To tension a small toothed belt, a roller on two 8 mm bore bearings must move its axis by at least 2 mm across the belt and then stay put, pushing with about 24 N. Up from the housing's floor, which has one M3 thread for a countersunk screw, come a 10 mm washer to be pressed on (0 to 4 mm, 7.97 mm bore), the bearings and a spacer up to 13.8 mm, with inner rings 9.8 mm across, and a cover at 17.1 mm. The fitter sets the tension with a spanner while the cover is off, on 300 drives a year.

A slide would need a slot and guides. A stem with its screw hole 1.2 mm off centre needs neither: half a turn moves the roller 2.4 mm, and holding 24 N takes only 24 x 1.2 = 29 N mm.

The stem is 7.99 mm, a push fit in the bearings and 0.02 mm tight in the washer, so the roller goes in as one closed unit. It ends 0.5 mm above the floor. The screw therefore squeezes head, inner rings, spacer and washer together, and friction locks the setting.

The head is a 10 mm hexagon, 3 mm high in all, and clears the cover by 0.3 mm. A 9.6 mm step of 0.3 mm under it bears on the inner ring only. The screw's head is countersunk into it. Beside the 3.2 mm hole the stem's wall is 1.2 mm at its thinnest.

The stem is turned from 303 stainless; hexagon and offset hole are milled.

CAD program (OpenSCAD, mm):

```openscad
// Idler eccentric. z = 0 is the face that bears on the upper inner ring, 13.8 mm above the housing's floor; the head points up. A spanner turns it about its screw. The stem ends short of the floor, so the screw squeezes head, inner rings, spacer and washer on it.

$fn = 96;

END_X = 30;
EDGE = 0.3;
M3_CLOSE = 3.2;
M3_SINK = 6.8;
SHAFT_D = 8;  // the bore of both bearings
PUSH_SEAT = SHAFT_D - 0.01;  // the stem: a push fit in the bearings, clamped from the end
RING_SEAT_D = 9.6;  // the step that bears on the upper bearing's inner ring
CAVITY_X = 18;
FOOT_T = 4.8;
IDLER_L = 12.8;
THROW = 1.2;
IDLER_GAP = 1;
ECCENTRIC_AF = 10;
ECCENTRIC_NOSE_L = 0.3;
IDLER_X = CAVITY_X + IDLER_GAP;
ECCENTRIC_HEAD = END_X + FOOT_T - IDLER_X - IDLER_L;
ECCENTRIC_L = IDLER_L + IDLER_GAP / 2;
EPS = 0.01;

module stem() {
    rotate_extrude()
        polygon([
            [0, -ECCENTRIC_L],
            [PUSH_SEAT / 2 - EDGE, -ECCENTRIC_L],
            [PUSH_SEAT / 2, -ECCENTRIC_L + EDGE],
            [PUSH_SEAT / 2, 0],
            [RING_SEAT_D / 2, 0],
            [RING_SEAT_D / 2, ECCENTRIC_NOSE_L + EPS],
            [0, ECCENTRIC_NOSE_L + EPS]
        ]);
}

module hexagon(across_flats, h) {
    cylinder(h = h, r = across_flats / 2 / cos(30), $fn = 6);
}

// A 90 degree countersink with its rim at z = 0, and the hole below it.
module countersunk_hole(depth) {
    sink = (M3_SINK - M3_CLOSE) / 2;
    translate([0, 0, -depth - EPS])
        cylinder(h = depth + EPS, d = M3_CLOSE);
    translate([0, 0, -sink])
        cylinder(h = sink + EPS, d1 = M3_CLOSE, d2 = M3_SINK + 2 * EPS);
}

difference() {
    union() {
        stem();
        translate([0, 0, ECCENTRIC_NOSE_L])
            hexagon(ECCENTRIC_AF, ECCENTRIC_HEAD - ECCENTRIC_NOSE_L);
    }
    translate([THROW, 0, ECCENTRIC_HEAD])
        countersunk_hole(ECCENTRIC_HEAD + ECCENTRIC_L);
}
```
